Design the floor of a 175 kg equipment cabinet. Datum: top face, centre line, front face of the front posts; x right, y back, z up.

- Four folded posts stand on it, within x ±225 to ±254, y 0 to 96 and 550 to 646.
- Side rails run along x ±254, from y −20 to 666.
- Castor carriers push up along x ±160 to ±230, y 113 to 633.
- Two stabiliser feet butt against its front at y −20, z −18 to −76, with M8 bolts at x ±233, z −34 and −60. Each brings 500 N, acting 220 mm forward. Steel pads behind them lead the moment into the side rails.
- A kick plate takes M5 screws at x ±193, z −32 and −62, and must come off from the front.
- Cooling air leaves downwards through a screen: at least 23,000 mm² net.
- Two cables with 40 × 60 connectors leave near the rear.

The ground is at z −138; keep 50 mm clear. 400 a year.

The posts stand against the side rails and close to the castor carriers, so the floor needs little bending strength. It does need stiff ends and flat faces to weld to. I use 3 mm DC01 steel, laser cut, folded, welded into the frame and then powder coated.

Front and rear edges fold down 78. That backs the whole foot, which ends 76 down, and leaves 60 above the ground. The sides stay unfolded, because the side rails are welded there and close the box.

The air opening is 260 × 446. Its edges at x ±130 leave 30 beside the castor carriers for the screen's flange. Its gross area is five times the need, which allows for the screen's webs.

The cable hole is 60 × 70 with 10 mm corners, 24 behind the air opening. Edging takes 2 a side and leaves 56 × 66. The second connector has to pass the cable already there, and a mains cord is about 9 thick: beside the connector's 40 × 60, 16 of the width is left for it. A hole 50 wide would leave only 6, and pass the first connector but not the second. Foot bolts get 9 mm holes. The kick plate's holes are 6.4, for pressed-in M5 nuts, so nobody has to reach behind.

CAD program (OpenSCAD, mm):

```openscad
// Base.

$fn = 96;

HALF_W = 254;
DEPTH = 646;
FLOOR_Z = 138;
SKIRT = 78;
OVERHANG = 20;
MIDDLE = DEPTH / 2;
LENGTH = DEPTH + 2 * OVERHANG;
FLOOR_OPENING = [260, 446];
CABLE_OPENING = [-100, 605];  // mains cord and host cable leave through the floor
EDGED_HOLE = [60, 70, 10];
FOOT_X = 233;
T = 3;
BEND_R = 3;  // inside
CLINCH_HOLE = 6.4;

FOOT_BOLT_Z = [78, 104];
KICK_Z = 91;

eps = 0.01;

module rounded(w, h, radius, centre) {
    translate(centre)
        offset(r = radius)
            square([w - 2 * radius, h - 2 * radius], center = true);
}

// side view, with the two upper corners rounded
module profile(length, top, bottom, radius) {
    hull() {
        for (s = [-1, 1])
            translate([s * (length / 2 - radius), top - radius])
                circle(r = radius);
        translate([-length / 2, bottom])
            square([length, top - radius - bottom]);
    }
}

// a sheet with its front and back walls bent down
module base() {
    translate([-HALF_W, MIDDLE, 0])
        rotate([90, 0, 90])
            linear_extrude(2 * HALF_W)
                difference() {
                    profile(LENGTH, 0, -SKIRT, BEND_R + T);
                    profile(LENGTH - 2 * T, -T, -SKIRT - eps, BEND_R);
                }
}

module openings() {
    translate([0, 0, -T - eps])
        linear_extrude(T + 2 * eps) {
            rounded(FLOOR_OPENING[0], FLOOR_OPENING[1], 4, [0, MIDDLE]);
            rounded(EDGED_HOLE[0], EDGED_HOLE[1], EDGED_HOLE[2], CABLE_OPENING);
        }
}

// a hole through the front wall, z measured from the ground
module front_hole(x, z, d) {
    translate([x, -OVERHANG + T + eps, z - FLOOR_Z])
        rotate([90, 0, 0])
            cylinder(h = T + 2 * eps, d = d);
}

module foot_bolts() {
    for (s = [-1, 1], z = FOOT_BOLT_Z)
        front_hole(s * FOOT_X, z, 9);
}

module kick_screws() {
    for (x = [-1, 1], z = [-1, 1])
        front_hole(x * 386 / 2, KICK_Z + z * 30 / 2, CLINCH_HOLE);
}

difference() {
    base();
    openings();
    foot_bolts();
    kick_screws();
}
```
